Between a sink's deck (z = 0) and a tap's square column goes a visible plate that covers the 35 mm tap hole and seals it. The column, in brushed 304, is 40 mm square with 8.5 mm corners; its flat foot stands at z = 3.7 and must not turn on the plate when the spout is swung, and an M33 shank on the same axis clamps everything down. An O-ring of 34 mm bore and 1.5 mm cord seals under the foot and a 1.5 mm gasket, 43 mm outside and 36 mm inside, on the deck; the spout can tip the column with 19 N·m, the ledge is flat over a 65 mm circle, and the plate is wetted and wiped daily, with 50,000 wanted each year.

The plate sits in view under a brushed steel column, so it is 304, investment cast with its recesses and brushed.

It is 47 mm square with the corners eased to a 59 mm circle, which stays on the ledge and gives the column a wider stance against tipping. It is 4.5 mm thick. A pocket 0.8 mm deep takes the column's foot at z = 3.7 with 0.3 mm of play on each side; being square, it keys the two together and hides the joint.

Below the pocket a recess 1.2 mm deep squeezes the O-ring's 1.5 mm cord by 20 percent. The recess underneath is also 1.2 mm deep, so the gasket stands 0.3 mm proud and touches the deck before the steel does. The web left between the two recesses is 1.3 mm. The 33.6 mm hole clears the shank.

CAD program (FreeCAD, mm):

```python
"""Base plate."""

import FreeCAD as App
import Part
from FreeCAD import Vector

COLUMN = 40
COLUMN_R = 8.5
BASE, BASE_D, BASE_H = 47, 59, 4.5  # a square with its corners eased to a circle
BASE_POCKET, BASE_RECESS, FOOT_SEAL = 0.8, 1.2, 34  # a pocket for the column, a recess for a seal above and below
GASKET_D = 43
SHANK_HOLE = 33.6
EDGE = 0.3
CORD = 1.5


def disc(d, z0, z1):
    return Part.makeCylinder(d / 2, z1 - z0, Vector(0, 0, z0))


base = Part.makeBox(BASE, BASE, BASE_H, Vector(-BASE / 2, -BASE / 2, 0))
base = base.common(disc(BASE_D, 0, BASE_H))
top_edges = [e for e in base.Edges if e.BoundBox.ZMin > BASE_H - 0.01]
base = base.makeChamfer(EDGE, top_edges)

side = COLUMN + 0.6
pocket = Part.makeBox(side, side, BASE_POCKET, Vector(-side / 2, -side / 2, BASE_H - BASE_POCKET))
upright_edges = [e for e in pocket.Edges if e.BoundBox.ZLength > BASE_POCKET / 2]
pocket = pocket.makeFillet(COLUMN_R + 0.3, upright_edges)

result = (
    base.cut(pocket)
    .cut(disc(FOOT_SEAL + 2 * CORD + 0.4, BASE_H - BASE_POCKET - BASE_RECESS, BASE_H))
    .cut(disc(GASKET_D + 0.6, 0, BASE_RECESS))
    .cut(disc(SHANK_HOLE, 0, BASE_H))
)
Part.show(result)
```
